A side pod on a carrier is closed on top by a hinged middle lid and two screwed end decks. They all need one flat frame to seal on. Datum: p runs outward from the inner rail's face, v along the pod from its middle.

- It fits inside welded 25 mm tubes, with faces at p = 0 and p = 302, and slanted faces from (0, 689) to (302, 353), alike at both ends.
- Lid and decks meet at v = 180 either way.
- A battery 320 long, centred, spanning p = 34 to 282 with its plug, lifts out through the middle.
- The lid's seal is 7 mm wide and is squeezed by 2 mm. Two latches pull up under the frame with 50 N each, at p = 151, near v = 170 either way.
- Each deck has seven 8 mm screw bosses, at (45, 188), (151, 188), (257, 188), (9, 420), (293, 300), (25, 647) and (165, 492).
- 400 a year.

One plate gives lid and decks the same sealing plane, which separate strips welded in would not. It is laser cut in S235 and welded to the tubes all round. Its outline stands 1 mm inside the tubes on every side, because a plate cut to their faces wouldn't drop into a frame that welding has pulled even slightly tight; the weld fills the gap.

The rim is 17 mm wide, enough for the 7 mm seal or for a boss with gasket round it. The middle opening runs from p = 18 to 284 and 163 mm either way, so the battery passes with 3 mm at each end. Between the openings stand two cross bars 34 mm wide. Each carries the lid's seal on one side of the joint and a deck's gasket on the other.

The bars set the thickness, because a latch lifts each at its middle. At 3 mm, 50 N on a 302 mm bar with held ends bows it by less than 0.5 mm. At 1.5 mm it would bow eight times as far, more than the seal's whole 2 mm squeeze, and leak. The boss holes are 8.3 mm, and the openings have 5 mm corners.

The part in build123d (millimetres):

```python
"""Ledge. The frame that the decks and the lid shut on"""

from math import radians, sin, tan
from build123d import *

SIDES = ENDS = (-1, 1)
HANGING = (Align.CENTER, Align.CENTER, Align.MAX)
TUBE = 25
TOP_END = 726
POD_WIDTH = 327
POD_ANGLE = 42
LEDGE_T = 3
LEDGE_W = 18  # from the tubes' faces to the openings
WELD_GAP = 1  # between the plate and the tubes, on every side
CROSS_BAR = 34
GASKET_FITTED = 4
SEAM_V = 180
POD_MIDDLE = (POD_WIDTH - TUBE) / 2
DECK_BOSS = (4, 10, 8, GASKET_FITTED, 10)


def sind(angle):
    return sin(radians(angle))


def tand(angle):
    return tan(radians(angle))


def outline(corners, plane=Plane.XY):
    """A polygon; a third number rounds that corner."""
    with BuildSketch(plane) as sketch:
        Polygon(*[c[:2] for c in corners], align=None)
        for corner in corners:
            if len(corner) > 2:
                fillet(sketch.vertices().sort_by_distance((*corner[:2], 0))[0], corner[2])
    return sketch.sketch


def rounded(corners, r):
    return [(*c[:2], r) for c in corners]


def span(x, y, r=None):
    """The corners of a rectangle between two x and two y."""
    corners = [(x[0], y[0]), (x[1], y[0]), (x[1], y[1]), (x[0], y[1])]
    return rounded(corners, r) if r else corners


def holes(points, d, depth=None, plane=Plane.XY):
    """Holes in the piece that is being built: right through, or so deep under the plane."""
    with Locations(plane), Locations(*points):
        if depth:
            Cylinder(d / 2, depth, align=HANGING, mode=Mode.SUBTRACT)
        else:
            Cylinder(d / 2, 400, mode=Mode.SUBTRACT)


def pod_edge(p, inset):
    """The v of a line that runs so far inside the pod's slanted edge."""
    return TOP_END - p / tand(POD_ANGLE) - inset / sind(POD_ANGLE)


def pod_plan(inner, inset):
    outer = POD_WIDTH - inset
    return [(inner, -pod_edge(inner, inset)), (outer, -pod_edge(outer, inset)), (outer, pod_edge(outer, inset)), (inner, pod_edge(inner, inset))]


def pod_end(inner, inset, v, r):
    """The corners of a pod's end beyond v."""
    return rounded([(inner, v), (POD_WIDTH - inset, v), *pod_plan(inner, inset)[2:]], r)


DECK_SCREWS = [(p, SEAM_V + 8) for p in (45, POD_MIDDLE, 2 * POD_MIDDLE - 45)] + [(9, 420), (2 * POD_MIDDLE - 9, 300)] + [(p, pod_edge(p, TUBE + 9)) for p in (25, 165)]
DECK_OPENING = pod_end(LEDGE_W, TUBE + LEDGE_W, SEAM_V + CROSS_BAR / 2, 5)

with BuildPart() as ledge:
    with BuildSketch():
        add(outline(rounded(pod_plan(WELD_GAP, TUBE + WELD_GAP), 1.5)))
        add(outline(span((LEDGE_W, 2 * POD_MIDDLE - LEDGE_W), (CROSS_BAR / 2 - SEAM_V, SEAM_V - CROSS_BAR / 2), 5)), mode=Mode.SUBTRACT)
        for end in ENDS:
            add(outline([(p, end * v, r) for p, v, r in DECK_OPENING]), mode=Mode.SUBTRACT)
    extrude(amount=LEDGE_T)
    holes([(p, end * v) for end in ENDS for p, v in DECK_SCREWS], DECK_BOSS[2] + 0.3)

result = ledge.part
```
